The lowest plate of a three-legged indoor robot carries two batteries of 2.6 kg and keeps the robot from tipping. Origin on the robot's axis, first leg on +x, mm. The underside is 11 above the floor.
- The legs' wheels sweep 92 mm circles through this level: radius 114, every 120°.
- Seven posts stand on it, M4: (95,±42) and (46,0), each turned 60° and 300°; (−142,24).
- Six skirt brackets stand on it, M4: radius 144, from 30° every 60°. Their upper screws, at radius 127, are tightened from below through this plate.
- Three ball units, body 24, collar 31 under the plate: radius 151.2, from 42.3° every 120°. One may carry the whole robot, 380 N.
- The skirt's inside is at radius 173. A bumped panel must land here after 4 mm.
- 20 a year.

The skirt sets the outline: 173 − 4 gives a radius of 169, so the disc is 338 mm across. It is laser-cut from 6 mm 6061-T6 and painted.

Three 96 mm openings let the wheels swing with 2 mm to spare. They leave a 7 mm web at the rim, so the disc stays whole and the skirt has an edge to land on everywhere.

A ball unit sets the thickness. It stands 49 mm from the nearest post at worst. Counting only a 60 mm width of plate, 380 × 49 / (60 × 6² / 6) = 52 MPa, which is low for this alloy. The collar bears on the underside, so the press fit only has to keep the unit from falling out. Its seat is bored to 23.96 mm, since a laser edge is too rough for that.

With 11 mm under the plate, every screw head is countersunk. Six 9 mm holes let the driver through to the brackets' upper screws.

The part in OpenSCAD (millimetres):

```openscad
// Floor plate.

$fn = 96;

SKIRT_D = 350;
SKIRT_T = 2;
SKIRT_PANELS = 6;
RIM_W = 13;
BAND_D = 316;
BUMP_TRAVEL = SKIRT_D / 2 - RIM_W - BAND_D / 2;  // 4: a bumped panel's foot then lies on this plate, and the rim at its top on the robot's body, 316 across
FLOOR_D = SKIRT_D - 2 * (SKIRT_T + BUMP_TRAVEL);
FLOOR_T = 6;
WHEEL_WAY_D = 96;
POST_W = 12;
BALL_UNIT = [24, 31, 21.5, 9.5];  // anti-tip ball in each bay: body, collar, height, and how far it stands under the plate
BALL_AT = [144, -46];
BAYS = [60, 300];  // the batteries stand between the legs, the motors hang in the third bay
BATTERY_R = 52;
SIDE_POST = [95, 42];
BRACKET_SCREWS = [144, 127];
LEG_R = 114;
LEG_ANGLES = [0, 120, 240];
BALL_SEAT = BALL_UNIT[0] - 0.04;
CLEARANCE = [[2, 2.4], [2.5, 2.9], [3, 3.4], [4, 4.5], [5, 5.5], [6, 6.6]];
LEAD_IN = 0.5;
eps = 0.01;

function polar(r, angle) = [r * cos(angle), r * sin(angle)];

function turned(p, angle) = [
    p[0] * cos(angle) - p[1] * sin(angle),
    p[0] * sin(angle) + p[1] * cos(angle)
];

module at(points) {
    for (p = points) translate(p) children();
}

module rod(d, z0, z1) {
    translate([0, 0, z0]) cylinder(d = d, h = z1 - z0);
}

// Round hole up from the underside, through rows [diameter, depth].
module sink(rows) {
    last = rows[len(rows) - 1];
    rotate_extrude()
        polygon(concat(
            [[0, -eps], [rows[0][0] / 2, -eps]],
            [for (row = rows) [row[0] / 2, row[1]]],
            [[0, last[1]]]
        ));
}

module seat(d, depth) {
    sink([[d + 2 * LEAD_IN, 0], [d, LEAD_IN], [d, depth]]);
}

// For ISO 10642 heads.
module countersunk(d, depth) {
    hole_d = lookup(d, CLEARANCE);
    sink([[2.24 * d, 0], [hole_d, (2.24 * d - hole_d) / 2], [hole_d, depth]]);
}

LEG_POINTS = [for (a = LEG_ANGLES) polar(LEG_R, a)];
BRACKET_ANGLES = [for (k = [0 : SKIRT_PANELS - 1]) 360 * (k + 0.5) / SKIRT_PANELS];
BRACKET_LOW = [for (a = BRACKET_ANGLES) polar(BRACKET_SCREWS[0], a)];
BRACKET_HIGH = [for (a = BRACKET_ANGLES) polar(BRACKET_SCREWS[1], a)];
POST_POINTS = concat(
    [for (a = BAYS, p = [SIDE_POST, [SIDE_POST[0], -SIDE_POST[1]], [BATTERY_R - POST_W / 2, 0]]) turned(p, a)],
    [[-142, 24]]
);
BALL_POINTS = [for (a = LEG_ANGLES) turned(BALL_AT, a + 60)];

difference() {
    rod(FLOOR_D, 0, FLOOR_T, $fn = 360);
    at(LEG_POINTS) rod(WHEEL_WAY_D, -eps, FLOOR_T + eps, $fn = 192);
    at(BRACKET_HIGH) rod(9, -eps, FLOOR_T + eps);  // the driver reaches the skirt brackets' upper screws through these
    at(concat(POST_POINTS, BRACKET_LOW)) countersunk(4, FLOOR_T + eps);
    at(BALL_POINTS) seat(BALL_SEAT, FLOOR_T + eps);
}
```
